A cabinet door folds down on two pivots. This part carries one pivot, stops the open door, and holds its strut (right) or lock (left).

From the middle of the cabinet's lower front edge (x sideways, y back, z up):

- Floor at z 1.5; front frame's rear face at y 2.7, slotted from z 86 to 192.
- Pivot at y -21, z 97, in a bush of 10 mm outside diameter. Both pivots must line up.
- An 8 mm door pin, 80 mm from the pivot, swings from 52 degrees below horizontal (shut) to 38 above, and must stop there. Buffers stop the shut door.
- Strut: M6 pin at y 20, z 440, in a weld nut on the plate's inner face, where x is free from 487; 200 N along x 507.5.
- Lock: M14 x 1 nose at y 21.4, z 164.8, 4 mm long and without a nut.
- Room: x 492.5 to 500.5, y up to 90.

Open door and full tray turn the pair down with an estimated 29 Nm. Quantity: 1,200 yearly.

Pivot, stop, strut and lock can share one flat plate, laser-cut from 4 mm S235. It has holes for both strut and lock, so it fits either side. The lock screws into the plate: its hole, drawn at 14 mm, is cut to 13 mm and tapped M14 x 1.

- **Pivot.** An eye 18 mm across reaches forward through the frame's slot. Its 10 mm bore is reamed after welding, because weld shrinkage would put the two pivots out of line.
- **Stop.** The pin runs in a 9 mm wide arc slot, whose upper end meets it at 90 degrees of swing. If one pin takes it all, that is 29 Nm / 0.08 m = 363 N, or 11 MPa on 8 x 4 mm. The lower end leaves over 1 degree spare, so the buffers set the shut position.
- **Outline.** The plate is 77 mm deep round the slot and 37 mm above, where only the strut pushes. There 200 N x 10.5 mm bends it at about 25 MPa, across the pin hole.

Powder coat follows welding, with the bore and the threads masked.

The part in build123d (millimetres):

```python
"""Cheek. Carries the door's pivot, its stop, and the strut or the lock.

y and z are the cabinet's; x = 0 is the middle of the plate, which stands at x = 497 or -497 in the cabinet.
"""

from math import cos, degrees, radians, sin
from build123d import *

SKIN = 1.2
PAN = 1.5
FACE = SKIN + PAN
PIVOT = (-21, 97)
PIVOT_D = 8
EYE_R = 9
STAY_T = 4
STOP_R = 80
STOP_ANGLE = -52
SWING = 90
SLOT_PLAY = 0.5
LOCK_ANGLE = 58
LOCK_THREAD = 14
STRUT_TOP = (20, 440)
BUSH_D = 10


def polar(r, angle, about=(0, 0)):
    return (about[0] + r * cos(radians(angle)), about[1] + r * sin(radians(angle)))


LOCK_AT = polar(STOP_R, LOCK_ANGLE, PIVOT)
CUT = Mode.SUBTRACT


def across(axis, at):
    """A sketch plane square to an axis: X gives (y, z), Y gives (x, z), Z gives (x, y)."""
    return {"X": Plane.YZ.offset(at), "Y": Plane.XZ.offset(-at), "Z": Plane.XY.offset(at)}[axis]


def prism(sketch, axis, span, mode=Mode.ADD):
    faces = [across(axis, span[0]) * f for f in sketch.faces()]
    extrude(faces, span[1] - span[0], dir=[int(axis == a) for a in "XYZ"], mode=mode)


def rounds(d, points, axis, span, mode=Mode.ADD):
    with BuildSketch(mode=Mode.PRIVATE) as s, Locations(*points):
        Circle(d / 2)
    prism(s.sketch, axis, span, mode)


def holes(d, points, axis, span=(-1000, 1000)):
    rounds(d, points, axis, span, CUT)


def arc_slot(r, start, sweep, width):
    """A slot about the door's pivot, cut from the sketch."""
    SlotArc(Edge.make_circle(r, Plane(PIVOT), min(start, start + sweep), max(start, start + sweep)), width, mode=CUT)


y, z = PIVOT
with BuildPart() as p:
    with BuildSketch(across("X", -STAY_T / 2)):
        Polygon((FACE, PAN), (80, PAN), (80, 160), (40, 220), (40, 470), (FACE, 470), (FACE, z + EYE_R), (y, z + EYE_R),
                (y, z - EYE_R), (FACE, z - EYE_R), align=None)
        with Locations(PIVOT):
            Circle(EYE_R)
            Circle(BUSH_D / 2, mode=CUT)
        arc_slot(STOP_R, STOP_ANGLE - 1, SWING + 1 - degrees(SLOT_PLAY / STOP_R), PIVOT_D + 2 * SLOT_PLAY)  # its end stops the open door
    extrude(amount=STAY_T)
    holes(LOCK_THREAD, [LOCK_AT], "X")
    holes(6.2, [STRUT_TOP], "X")

result = p.part
```
